- Hinged cover over hot tubes; it carries a heated plate at 105 °C.
- Datum: centre of the rim plane, z up, lid shut.
- Rests on a case step, 82 x 57. Inside that a 76 x 51 collar rises 3.
- Tube caps reach z 13.6.
- Plate: 73 x 48 x 2, underside at z 22, M3 screws at (±32, ±17). Behind it lie a 0.3 foil heater and 8 mm of foam, to be squeezed lightly.
- Hinge axis: y 34.5, z 2.5; 2 mm pins. Case lugs fill x ±14.7 to ±19.7, with O-rings against the lid at x ±20.
- Opens 105 degrees, then stops on the case's rear edge: radius 3, centred at y 47.4, z -6.
- Four wires enter from the case at (0, 33.5).
- A separate cover, 43 x 20 x 0.8, is glued into the lid's back over these wires, from z 11 up. It must lie 0.2 below the surface that stops on the case.
- Outside 70 °C at most; top no higher than z 50.
- Needed: 3,000 a year.

A plate at 105 °C rules out soft plastics. Polycarbonate keeps its shape there, and flame-retardant grades mould well. Walls are 2.2 mm with 1.5 degrees of draft.

The lid is 33.5 mm high, which leaves 7 mm above the heater for the 8 mm foam. Four bosses take heat-set inserts, so the plate can be unscrewed.

Two knuckles, each 12 mm long and bored 2.2 mm, run on the pins outside the lugs. Above them the arms' backs lean 6 degrees and come to lie on the case's edge at 105 degrees, so no separate stop is needed. Between the arms a duct leads the wires up to a port in the rear wall. The rim is eased inside at front and rear, where it swings past the caps and the collar. Side pins in the mould form the hinge bores.

The model, in CadQuery:

```python
"""Lid."""

import math
import cadquery as cq

REAR_Y = 52.5
SKIRT_Z = 12
DECK_Z = 97
DRAFT = 1.5
EDGE_R = 3
STEP_L, STEP_W, STEP_R, STEP_Z = 82, 57, 3.5, 100
CORE_DRAFT = 0.5
POST_D = 7.4
INSERT_D = 4
COLLAR_L = 76
LID_H, LID_WALL, LID_R, OPEN = 33.5, 2.2, 2.5, 105
PLATE_DEPTH = 22
PLATE_SCREWS = [(x, y) for x in (-32, 32) for y in (-17, 17)]
HINGE_Y = 34.5
KNUCKLE_H = 5
KNUCKLE_X = (20, 32)
ARM_X, ARM_H, ARM_TAPER = 28, 31, 6
THIN, DUCT_MOUTH, COVER_T = 1.5, 11, 0.8  # wire duct between the arms
PORT_W = 10
PORT_H = 5
PORT_Z = 26.5
KNUCKLE_BORE = 2.2
PLATE_T = 2
LID_INSERT_L = 4
HINGE = cq.Vector(0, HINGE_Y, STEP_Z + KNUCKLE_H / 2)


def rise(run, angle):
    return run * math.tan(math.radians(angle))


DECK_EDGE = cq.Vector(0, REAR_Y - rise(DECK_Z - EDGE_R - SKIRT_Z, DRAFT) - EDGE_R, DECK_Z - EDGE_R)
ARM_TILT = math.radians(90 + ARM_TAPER - OPEN)
ARM_BACK = (HINGE - DECK_EDGE).dot(cq.Vector(0, -math.sin(ARM_TILT), math.cos(ARM_TILT))) - EDGE_R
ARM_Y = HINGE_Y + ARM_BACK / math.cos(math.radians(ARM_TAPER)) + rise(KNUCKLE_H / 2, ARM_TAPER)
COVER = cq.Plane(
    origin=(0, ARM_Y - rise(DUCT_MOUTH, ARM_TAPER), DUCT_MOUTH),
    xDir=(-1, 0, 0),
    normal=(0, math.cos(math.radians(ARM_TAPER)), math.sin(math.radians(ARM_TAPER))),
)


def arm_back(z):
    return ARM_Y - rise(z, ARM_TAPER)


def rounded_block(length, width, radius, height):
    """A block with rounded corners and drafted sides."""
    return (
        cq.Workplane("XY")
        .sketch()
        .rect(length, width)
        .vertices()
        .fillet(radius)
        .finalize()
        .extrude(height, taper=DRAFT)
    )


def drafted_ends(half, angle):
    """A block behind the XZ plane, its two ends leaning in towards the top."""
    top = half - rise(LID_H, angle)
    return (
        cq.Workplane("XZ")
        .polyline([(-half, 0), (half, 0), (top, LID_H), (-top, LID_H)])
        .close()
        .extrude(-REAR_Y)
    )


def lid_duct():
    """The room between the knuckles, for the lugs and the wires; it is open to the rear."""
    wall_y, top = STEP_W / 2, ARM_H - THIN
    return (
        cq.Workplane("YZ")
        .polyline([(wall_y, 0), (ARM_Y, 0), (arm_back(top), top), (wall_y + rise(top, CORE_DRAFT), top)])
        .close()
        .extrude(KNUCKLE_X[0] + 1, both=True)
        .intersect(drafted_ends(KNUCKLE_X[0], CORE_DRAFT))
    )


def lid_room():
    room = (
        rounded_block(
            STEP_L - 2 * LID_WALL, STEP_W - 2 * LID_WALL, STEP_R - LID_WALL + 0.3, LID_H - LID_WALL
        )
        .faces(">Z")
        .edges()
        .fillet(0.6)
    )
    # the rim is eased where it swings past the collar and the front tubes' caps
    y = STEP_W / 2 - LID_WALL
    rear = [(y - 1, 0), (y + 0.5, 0), (y - 0.1, 2.5), (y - 1, 2.5)]
    front = [(-y - 0.8, 0), (-y + 1, 0), (-y + 1, 12), (-y + 0.4, 12)]
    for points in (rear, front):
        room = room.union(
            cq.Workplane("YZ").polyline(points).close().extrude(COLLAR_L / 2 - 1, both=True)
        )
    return room


def cover_rebate():
    return (
        cq.Workplane(COVER)
        .workplane(offset=-COVER_T - 0.2)
        .center(0, -0.2)
        .box(2 * (KNUCKLE_X[0] + THIN + 1), ARM_H, 2 * COVER_T, centered=(True, False, False))
    )


inner, outer = KNUCKLE_X
wall_y, plate_top = STEP_W / 2 - LID_WALL, PLATE_DEPTH + PLATE_T

# hinge bar
bar = (
    cq.Workplane("YZ")
    .polyline([(wall_y, 0), (ARM_Y, 0), (arm_back(ARM_H), ARM_H), (wall_y, ARM_H)])
    .close()
    .extrude(outer + 1, both=True)
    .faces(">Z")
    .edges(">Y")
    .fillet(THIN)
    .edges(">Y")
    .fillet(KNUCKLE_H / 2)
    .intersect(drafted_ends(outer, DRAFT))
)

# cut back to two knuckles, two arms and the duct
lean = rise(ARM_H, CORE_DRAFT)
for left, right in ((inner + THIN, ARM_X - 2), (ARM_X, outer + 1)):
    for side in (-1, 1):
        bar = bar.cut(
            cq.Workplane("XZ")
            .polyline(
                [
                    (side * left, KNUCKLE_H),
                    (side * right, KNUCKLE_H),
                    (side * (right + lean), LID_H),
                    (side * (left - lean), LID_H),
                ]
            )
            .close()
            .extrude(-REAR_Y)
        )

lid = (
    rounded_block(STEP_L, STEP_W, STEP_R, LID_H)
    .faces(">Z")
    .edges()
    .fillet(LID_R)
    .union(bar)
    .cut(lid_room())
    .cut(lid_duct())
    .cut(cover_rebate())
)

# the wires' way to the heater
lid = lid.cut(
    cq.Workplane("XZ", origin=(0, wall_y - 1, PORT_Z)).slot2D(PORT_W, PORT_H).extrude(-2 * LID_WALL)
)

# posts for the plate's screws
post_h = LID_H - LID_WALL - plate_top
post = cq.Solid.makeCone(POST_D / 2 - 0.15, POST_D / 2, post_h)
bore = cq.Solid.makeCone(INSERT_D / 2 - 0.1, INSERT_D / 2 - 0.2, post_h)
screws = cq.Workplane("XY", origin=(0, 0, plate_top)).pushPoints(PLATE_SCREWS)
lid = (
    lid.union(screws.eachpoint(lambda loc: post.moved(loc), True))
    .cut(screws.circle(INSERT_D / 2).extrude(LID_INSERT_L + 0.5))
    .cut(screws.eachpoint(lambda loc: bore.moved(loc), True))
)

# hinge pin
lid = lid.cut(
    cq.Workplane("YZ", origin=(0, HINGE_Y, KNUCKLE_H / 2))
    .circle(KNUCKLE_BORE / 2)
    .extrude(STEP_L / 2, both=True)
)

result = lid
```
